- Intermediate shaft in a rope gearbox; each gearbox holds two, on parallel axes, and 20 are needed a year.
- Datum: outer face of one end bearing, z = 0. 6002 bearings (15 x 32 x 9) fill z = 0 to 9 and 97 to 106.
- A pulley with a 20 mm bore, 30 mm long, is centred at z = 69 with a 6 x 6 x 28 key.
- 3 mm ropes wind on the shaft itself. They run to pulleys whose lanes are centred at z = 28.5 and 36.5, or at z = 37. The rope's middle must run on about 36.7 mm diameter.
- Worst rope pull 1,910 N plus 260 N pretension; torque about 35 N m.
- At most 1.65 turns of travel, with two dead turns for each of two opposed ropes.

With the pulley centred at 69 mm and the rope at 37 mm on a 106 mm shaft, a second shaft turned end for end brings its drum opposite the first one's pulley. One design therefore serves both places.

The drum is one with the shaft: 36 mm across and 32 mm long. It is drawn plain, and a right-hand rope groove of 3.5 mm pitch is cut in it like a thread. That bends the 3 mm rope to 12 diameters. Cross holes of 3.5 mm, 24 mm apart, anchor the ropes with 6.9 turns between them; travel and dead turns need 5.7.

A 26 mm shoulder locates the pulley and a circlip holds it. In the 20 mm seat, 35 N m makes 22 MPa of shear before the keyway's notch effect, modest for 303. All diameters are turned from both ends of one bar.

CAD program (OpenSCAD, mm):

```openscad
// Hip stage shaft.

$fn = 96;
eps = 0.01;

BEARING_6002 = [15, 32, 9];  // bore, outside, width
KEY_6 = [6, 28, 3.5, 2.8];  // DIN 6885: height, length, depth in shaft and in hub
CIRCLIP_20 = [1.2, 19, 1.3, 2.6];  // DIN 471: thickness, groove, groove's width, ring's width
SLIP = 0.02;
TIGHT = 0.01;
LEAD_IN = 0.5;
HIP_STAGE_PULLEY_WIDTH = 30;
HIP_STAGE_PULLEY_BORE = 20;
HIP_STAGE_PULLEY_KEY = 6;
ANCHOR_MOUTH = 1.4;
HIP_STAGE_DRUM_D = 36;
HIP_STAGE_DRUM_START = 18;
HIP_STAGE_DRUM_LENGTH = 32;
HIP_STAGE_DRUM_ANCHOR = 3.5;
HIP_STAGE_L = 106;
HIP_STAGE_SEAT = 54;

HIP_JOURNAL = BEARING_6002[0] + TIGHT;
HIP_JOURNAL_L = BEARING_6002[2];
HIP_DRUM_END = HIP_STAGE_DRUM_START + HIP_STAGE_DRUM_LENGTH;
HIP_STAGE_SHAFT = [
    [HIP_JOURNAL, 0, HIP_JOURNAL_L],
    [20, HIP_JOURNAL_L, HIP_STAGE_DRUM_START],
    [HIP_STAGE_DRUM_D, HIP_STAGE_DRUM_START, HIP_DRUM_END],
    [26, HIP_DRUM_END, HIP_STAGE_SEAT],
    [HIP_STAGE_PULLEY_BORE - SLIP, HIP_STAGE_SEAT, HIP_STAGE_L - HIP_JOURNAL_L],
    [HIP_JOURNAL, HIP_STAGE_L - HIP_JOURNAL_L, HIP_STAGE_L]
];
HIP_CLIP_Z = HIP_STAGE_SEAT + HIP_STAGE_PULLEY_WIDTH + 0.1;
HIP_STAGE_ANCHORS = [HIP_STAGE_DRUM_START + 4, HIP_DRUM_END - 4];
HIP_STAGE_KEY_Z = HIP_STAGE_SEAT + HIP_STAGE_PULLEY_WIDTH / 2;

// A place on a round face, looking outward.
module radial(r, angle, z) {
    translate([0, 0, z])
        rotate([0, 0, angle])
            translate([r, 0, 0])
                rotate([0, 90, 0])
                    children();
}

// A shaft from steps of [diameter, from, to], with both ends chamfered.
module solid_shaft(steps, lead = LEAD_IN) {
    points = [for (s = steps) for (z = [s[1], s[2]]) [s[0] / 2, z]];
    n = len(points);
    first = points[0];
    last = points[n - 1];
    rotate_extrude()
        polygon(concat(
            [[0, first[1]], [first[0] - lead, first[1]], [first[0], first[1] + lead]],
            [for (i = [1 : n - 2]) points[i]],
            [[last[0], last[1] - lead], [last[0] - lead, last[1]], [0, last[1]]]
        ));
}

// What a hole takes out, down from z = 0, with a lead-in at its mouth.
module bore(d, depth, lead) {
    rotate_extrude()
        polygon([
            [0, eps], [d / 2 + lead + eps, eps], [d / 2, -lead],
            [d / 2, -depth], [0, -depth]
        ]);
}

module oblong(length, width) {
    hull()
        for (x = [-1, 1] * (length - width) / 2)
            translate([x, 0])
                circle(d = width);
}

// What a shaft's keyway takes out, down from the shaft's skin.
module keyseat(width, length, depth) {
    translate([0, 0, -depth])
        linear_extrude(depth + eps)
            oblong(length, width);
}

module sleeve(d_in, d_out, length) {
    linear_extrude(length)
        difference() {
            circle(d = d_out);
            circle(d = d_in);
        }
}

difference() {
    solid_shaft(HIP_STAGE_SHAFT);

    translate([0, 0, HIP_CLIP_Z])
        sleeve(CIRCLIP_20[1], 2 * HIP_STAGE_DRUM_D, CIRCLIP_20[2]);

    // Where a rope leaves its cross hole on the drum
    for (z = HIP_STAGE_ANCHORS)
        radial(HIP_STAGE_DRUM_D / 2, 90, z)
            bore(HIP_STAGE_DRUM_ANCHOR, HIP_STAGE_DRUM_D + 1, (ANCHOR_MOUTH - 1) * HIP_STAGE_DRUM_ANCHOR / 2);

    radial(HIP_STAGE_PULLEY_BORE / 2, 0, HIP_STAGE_KEY_Z)
        keyseat(HIP_STAGE_PULLEY_KEY, KEY_6[1], KEY_6[2]);
}
```
